A blown-fuse lamp taps the fuse's two end caps through one contact each, 600,000 a year, carrying 0.5 mA in a 1000 V DC holder whose air runs from −25 to 60 °C. Each stands in a 1.3 mm hole in a 1 mm circuit board; measured from that hole at the board's underside, the top of the 10.3 mm cap lies 9.45 mm below, or up to 0.15 mm lower, and the cap reaches from 2 to 12 mm along the fuse. The fuse slides in endwise in the direction from hole to cap and comes out the other way, its 10 mm body making a 0.15 mm step at each cap, and the contact must pass a slot 3.6 mm wide.

At 0.5 mA the section is set by springing, not by current. Phosphor bronze springs well and takes solder, helped by a tin coat, and a progressive die cuts and bends the strip, 0.25 mm thick and 3 mm wide, which leaves 0.3 mm each side in the slot.

The leaf slopes down in the direction the fuse enters, so an arriving cap slides along it. It touches about 7.7 mm from the hole, well inside the cap. Free, its lowest point lies 10.28 mm below the board, so the cap bends it 10.28 − 9.45 = 0.83 mm. The force is roughly 1 N, an estimate to be tested. The toe turns up so that the cap's step rides under it on the way out.

The top narrows to a 1 mm pin. Its shoulders stop against the board and set the height, and 0.6 mm stands through for solder. The solder must share the pin root's bending, to be tested.

The model, in FreeCAD:

```python
"""Indicator contact. A leaf that trails on a fuse cap; its pin is soldered in the board."""

import math

import FreeCAD as App
import Part
from FreeCAD import Vector

cap_d = 10.3
deck_v = 14.6
pin_width = 1
pin_length = 1.6
contact_t, contact_r, contact_width, contact_reach, contact_press = 0.25, 0.9, 3, 7.5, 1


def strip(line, t, radius):
    """The section of bent strip along a middle line, with one inside radius."""
    points = [Vector(x, 0, z) for x, z in line]
    directions = [(b - a).normalize() for a, b in zip(points, points[1:])]
    normals = [Vector(-d.z, 0, d.x) for d in directions]
    middle_r = radius + t / 2
    sides, starts, ends = [], [], []
    for offset in (-t / 2, t / 2):
        side = []
        start = points[0] + normals[0] * offset
        starts.append(start)
        for i in range(1, len(points) - 1):
            corner, d0, d1 = points[i], directions[i - 1], directions[i]
            half = d0.getAngle(d1) / 2
            setback = middle_r * math.tan(half)
            inward = (d1 - d0).normalize()
            centre = corner + inward * (middle_r / math.cos(half))
            a = corner - d0 * setback + normals[i - 1] * offset
            b = corner + d1 * setback + normals[i] * offset
            mid = centre - inward * (a - centre).Length
            side.append(Part.LineSegment(start, a).toShape())
            side.append(Part.Arc(a, mid, b).toShape())
            start = b
        end = points[-1] + normals[-1] * offset
        side.append(Part.LineSegment(start, end).toShape())
        ends.append(end)
        sides.append(side)
    end_edge = Part.LineSegment(ends[0], ends[1]).toShape()
    start_edge = Part.LineSegment(starts[1], starts[0]).toShape()
    return Part.Face(Part.Wire(sides[0] + [end_edge] + sides[1][::-1] + [start_edge]))


skid_z = cap_d / 2 - deck_v - contact_press
contact_line = [(0, pin_length), (0, -1.8), (contact_reach, skid_z), (contact_reach + 1.5, skid_z + 0.9)]

section = strip(contact_line, contact_t, contact_r)
section.translate(Vector(0, -contact_width / 2, 0))
contact = section.extrude(Vector(0, contact_width, 0))
for y in (-contact_width, pin_width / 2):
    contact = contact.cut(
        Part.makeBox(2, contact_width - pin_width / 2, 2 * pin_length, Vector(-1, y, 0))
    )

result = contact.removeSplitter()
Part.show(result)
```
